- Job: ties the two feet of a robot stand together, one at the front and one further back.
- Feet: 30 mm square rails on the floor, parallel, with their inner faces 320 mm apart. The tie lies between them, level with their tops.
- Joints: bought corner brackets with 28 mm legs and one M5 screw a leg, 15 mm from the corner. They sit on the sides, and at the front also on top.
- Front place: two uprights of 60 x 30 mm stand on it, flush with its ends.
- Load: about 120 N of weight through the uprights, and 30 N m in the tie's vertical plane, as a couple over 260 mm. For this both feet are screwed to the floor: standing free, the stand tips over at 22 N m, and is kept to 20 N m.
- Brackets must be movable while the stand is being squared.
- Dry laboratory.
- Four a year.

The tie needs M5 fixings on several sides that can slide until the stand is square. A 30 mm slotted profile in 6063 gives that along its whole length: hammer nuts drop into the 8.2 mm slots, so no hole has to be drilled or placed.

The couple puts 30 N m / 0.26 m = 115 N on each upright's foot, besides half the weight. This enters within 60 mm of the ends, right beside the brackets, so the span between is hardly bent.

The only work is two square saw cuts, 320 mm apart. The length matters, since the ends butt against the feet and set their distance. Front and rear ties are the same piece.

CAD program (FreeCAD, mm):

```python
"""Cross rail: the tie, drawn on end along z from its one end. In the stand it lies level."""

from math import sin, tan
import FreeCAD as App
import Part
from FreeCAD import Vector

RAIL, RAIL_CORNER, RAIL_CORE = 30, 2, 6.8
SLOT, SLOT_LIP, SLOT_ROOM, SLOT_DEPTH = 8.2, 2.1, 16.6, 9
BOX_WIDTH = 320


def outline(*corners):
    """A polygon through corners (u, v), or (u, v, radius) where they are rounded."""
    arcs = []
    for before, corner, after in zip(corners[-1:] + corners[:-1], corners, corners[1:] + corners[:1]):
        tip = Vector(*corner[:2])
        if len(corner) < 3:
            arcs.append([tip])
            continue
        radius = corner[2]
        back = (Vector(*before[:2]) - tip).normalize()
        ahead = (Vector(*after[:2]) - tip).normalize()
        half = back.getAngle(ahead) / 2
        reach = radius / tan(half)
        middle = tip + (back + ahead).normalize() * (radius / sin(half) - radius)
        arcs.append([tip + back * reach, middle, tip + ahead * reach])
    edges = []
    for arc, following in zip(arcs, arcs[1:] + arcs[:1]):
        if len(arc) == 3:
            edges.append(Part.Arc(*arc).toShape())
        edges.append(Part.LineSegment(arc[-1], following[0]).toShape())
    return Part.Face(Part.Wire(edges))


face = RAIL / 2
length = Vector(0, 0, BOX_WIDTH)

rail = outline(
    (-face, -face, RAIL_CORNER),
    (face, -face, RAIL_CORNER),
    (face, face, RAIL_CORNER),
    (-face, face, RAIL_CORNER),
).extrude(length)

side = [(face + 1, SLOT / 2), (face - SLOT_LIP, SLOT / 2), (face - SLOT_LIP, SLOT_ROOM / 2, 0.4), (face - 4.6, SLOT_ROOM / 2, 1), (face - SLOT_DEPTH, 3.9, 1)]
groove = outline(*side, *[(u, -v, *r) for u, v, *r in side[::-1]]).extrude(length)

for angle in (0, 90, 180, 270):
    rail = rail.cut(groove.rotated(Vector(0, 0, 0), Vector(0, 0, 1), angle))
rail = rail.cut(Part.makeCylinder(RAIL_CORE / 2, BOX_WIDTH))

result = rail
Part.show(result)
```
